Where a landing leg passes under the side plate of a small spraying helicopter, one part ties leg, side plate and tank rail together. Heights are from the leg tube's axis, distances out from the plate's face.

- Leg: a 19 mm tube, square to the plate, straight for the first 38 mm. It runs on under the plate in one piece with the opposite leg, so that the tube itself carries the legs' bending. It comes up from below after this part is in place.
- A lower half-shell, 44 mm along the plate and 38 mm out, closes under it. Its two 4.5 mm holes lie 16 mm to each side of the leg and 19 mm out.
- Side plate: two 5.5 mm holes, 26 mm up and 12 mm to each side.
- Rail: a 22 mm tube along the plate, 23 mm out and 26 mm up, with a 4.5 mm cross hole at the leg. It slides in endways and must not creep.
- Loads: 370 N up from the leg, 290 N down from the rail.
- 400 a year, outdoors.

Two tubes cross here at right angles, 26 mm apart in height, so a solid block is the simplest link. I mill it from 6061 and anodise it: 44 × 38 × 42 mm, with a half-round seat for the leg in its underside and a 22.1 mm bore for the rail. The web between them is 5.4 mm.

At worst the leg's 370 N bears on the block's outer edge, 38 mm from the plate, which makes 14 N m. The plate contact ends 8 mm above the screws, so the two M5 share about 1.8 kN, which is little for them. Their threads run 11.9 mm, as far as the rail's bore.

Two M4 threads in the underside take the lower half. One M4 thread from above presses on the rail, and one from outside lets a screw enter the rail's cross hole, so that it can neither slide nor turn. The outer top corner has a 15 mm radius, which follows the bore and removes idle metal.

The model, in build123d:

```python
"""Leg clamp. The origin lies on the leg tube's axis, in the face against the side plate; y points out."""

import math
from build123d import *

PITCH = {3: 0.5, 4: 0.7, 5: 0.8, 6: 1, 8: 1.25}
CORE = {3: 2.5, 4: 3.3, 5: 4.2, 6: 5, 8: 6.8}  # tap drills
LEAD = 0.5  # lead-in chamfer of seats and shaft ends
PLATE = 3.04
INSIDE = 62  # half the room between the side plates
OUTSIDE = INSIDE + PLATE
SKID_D = 19
BOW_Z = 220
RAIL_D = 22
RAIL_Y = 88
RAIL_Z = 246
LEG_CLAMP_SIZE = (44, 38)
LEG_CLAMP_HOLES, LEG_CAP_HOLES = (-12, 12), (-16, 16)
DOWN = (Align.CENTER, Align.CENTER, Align.MAX)
X, Y, Z = Vector(1, 0, 0), Vector(0, 1, 0), Vector(0, 0, 1)


def at(point, way=Z, x=None):
    """The place at point whose z axis is way."""
    return Plane(Vector(point), x_dir=x, z_dir=way).location


def outline(corners):
    """A flat face through corners (u, v) or (u, v, radius)."""
    points, ends, edges = [Vector(c[:2]) for c in corners], [], []
    for corner, before, p, after in zip(corners, points[-1:] + points, points, points[1:] + points):
        a, b = (before - p).normalized(), (after - p).normalized()
        radius, half = sum(corner[2:]), math.radians(a.get_angle(b)) / 2
        ends.append([p + side * (radius / math.tan(half)) for side in (a, b)])
        if radius:
            edges.append(Edge.make_three_point_arc(ends[-1][0], p + (a + b).normalized() * (radius / math.sin(half) - radius), ends[-1][1]))
    edges += [Edge.make_line(a[1], b[0]) for a, b in zip(ends, ends[1:] + ends) if (a[1] - b[0]).length > 1e-6]
    face = Face(Wire.combine(edges, 1e-6)[0])
    return face if face.normal_at().Z > 0 else -face


def slab(corners, low, high, plane=Plane.XY, mode=Mode.ADD):
    """An outline on plane, extruded from low to high."""
    extrude(plane.offset(low) * outline(corners), high - low, dir=plane.z_dir, mode=mode)


def drill(places, d, depth, lead=0):
    """Holes that go down from their places, with a lead-in at the mouth."""
    with Locations(*places):
        Cylinder(d / 2, depth, align=DOWN, mode=Mode.SUBTRACT)
        if lead:
            Cone(d / 2, d / 2 + lead, lead, align=DOWN, mode=Mode.SUBTRACT)


def tap(places, d, depth):
    """Blind threads, drilled three pitches deeper."""
    drill(places, d, depth)
    drill(places, CORE[d], depth + 3 * PITCH[d])


def under(points, z):
    return [at((x, y, z), -Z) for x, y in points]


long, wide = LEG_CLAMP_SIZE
rail = (RAIL_Y - OUTSIDE, RAIL_Z - BOW_Z)
with BuildPart() as clamp:
    slab([(0, 0), (wide, 0), (wide, 42, 15), (0, 42, 8)], -long / 2, long / 2, Plane.YZ)
    drill([at((long / 2, *rail), X)], RAIL_D + 0.1, long, LEAD)
    drill([at((0, wide, 0), Y)], SKID_D, wide)
    drill([at((x, 0, rail[1]), -Y) for x in LEG_CLAMP_HOLES], 5, rail[0])
    drill([(0, rail[0], 42), at((0, wide, rail[1]), Y)], 4, 10)
    tap(under([(x, wide / 2) for x in LEG_CAP_HOLES], 0), 4, 9)

result = clamp.part
```
